Three cable looms run side by side down each leg of a walking robot and are held at the pack and again at the hip. This part is the base of the clamp; a separate cap closes it from above.

Datum: the mounting face, midway between the two fixing threads.
- Looms: 10.2 across over a soft spiral wrap, at 16 pitch, with axes 13 above the face. The cap meets the base at that height.
- Fixing threads: M3 at 8 to either side, shared with the cap. At the pack each is a clinch nut, pressed from the clamp's side into 1 mm aluminium sheet; it stands 1.5 out of the plate and is 6.3 across. At the hip the face is flat.
- The looms are tugged at every step. None of it may reach the plugs, and no edge may cut the wrap.
- Make 40 a year, the same for both places.

The base has to hold by friction without crushing wires. Its three half-round grooves belong to 9.3 mm bores, so each 10.2 mm loom is squeezed by 0.9 as the cap comes down on the flat joint. The joint sets the squeeze, not the fitter's hand. The grooves are 24 long. A square edge at their mouths would press 0.45 into the wrap just where the loom is tugged, so the mouths are rounded by 0.8: they open to 10.9, wider than the loom, and leave 22.4 of full grip. The outer edges of the end faces are rounded by 1.5, which leaves no room for a larger mouth. The cap's designer is asked for the same 0.8 on the cap's half of each mouth. Wear of the wrap there is still to be tested.

Both screws stand between looms, where 6.7 of material is left; a 3.4 hole keeps 1.65 on each side. The clamp so needs no ears and is only 46 wide. Recesses of 7 diameter and 1.2 deep take the nuts at the pack and do no harm on the flat face at the hip, so one shape serves both. They are shallower than the nuts are high, because recesses that cleared the nuts would leave the screws to pull them back out of the sheet: an M3 tightened to only 0.3 N·m pulls with about 500 N, and a clinch in 1 mm aluminium gives way at a few hundred. At 1.2 deep the base rests on the nuts, 0.3 off the plate, and the screws clamp it to them. The clinch then bears only the tugs of the looms. At the pack the looms' axes so lie 13.3 above the plate, 0.3 more than asked, which the flexible looms take up.

PA12 printed from powder is tough and needs no tool for 40 a year.

CAD program (FreeCAD, mm):

```python
"""Loom clamp. Base or cap of the split clamp that squeezes a leg's three looms side by side; they run along y."""

import FreeCAD as App
import Part
from FreeCAD import Vector

CLEARANCE = {3: 3.4, 4: 4.5, 5: 5.5, 6: 6.6}  # ISO 273 medium
LOOM_GRIP = 9.3
LOOM_PITCH, LOOM_CLAMP_L, LOOM_CLAMP_Z, LOOM_CLAMP_SEAT = 16, 24, 13, 19
LOOM_CLAMP_SCREWS = (-LOOM_PITCH / 2, LOOM_PITCH / 2)


def drill(shape, points, d, z0, z1):
    """Cut upright holes of diameter d from z0 to z1."""
    return shape.cut([Part.makeCylinder(d / 2, z1 - z0, Vector(x, y, z0)) for x, y in points])


cap = False

half, top, screws = LOOM_PITCH + 7, LOOM_CLAMP_Z + 9, [(x, 0) for x in LOOM_CLAMP_SCREWS]

clamp = Part.makeBox(2 * half, LOOM_CLAMP_L, top, Vector(-half, -LOOM_CLAMP_L / 2, 0))
for z, radius in ((0, 4), (top, 8)):
    corners = [e for e in clamp.Edges
               if e.BoundBox.YLength > LOOM_CLAMP_L - 0.01
               and abs(abs(e.CenterOfMass.x) - half) < 1e-3
               and abs(e.CenterOfMass.z - z) < 1e-3]
    clamp = clamp.makeFillet(radius, corners)
rims = [e for e in clamp.Edges if abs(abs(e.CenterOfMass.y) - LOOM_CLAMP_L / 2) < 1e-3]
clamp = clamp.makeFillet(1.5, rims)

looms = [Part.makeCylinder(LOOM_GRIP / 2, LOOM_CLAMP_L + 2,
                           Vector(k * LOOM_PITCH, -LOOM_CLAMP_L / 2 - 1, LOOM_CLAMP_Z), Vector(0, 1, 0))
         for k in (-1, 0, 1)]
clamp = clamp.cut(looms)
mouths = [e for e in clamp.Edges
          if isinstance(e.Curve, Part.Circle) and abs(e.Curve.Radius - LOOM_GRIP / 2) < 1e-3]
clamp = clamp.makeFillet(0.8, mouths)  # no square edge presses into the wrap

clamp = drill(clamp, screws, CLEARANCE[3], 0, top)
clamp = drill(clamp, screws, 6.2, LOOM_CLAMP_SEAT, top)
clamp = drill(clamp, screws, 7, 0, 1.2)  # the base rests on the back plate's clinch nuts, which stand 1.5 high, so the screws can't pull them out

z0, z1 = (LOOM_CLAMP_Z, top + 1) if cap else (-1, LOOM_CLAMP_Z)
keep = Part.makeBox(2 * half + 2, LOOM_CLAMP_L + 2, z1 - z0, Vector(-half - 1, -LOOM_CLAMP_L / 2 - 1, z0))

result = clamp.common(keep)
Part.show(result)
```
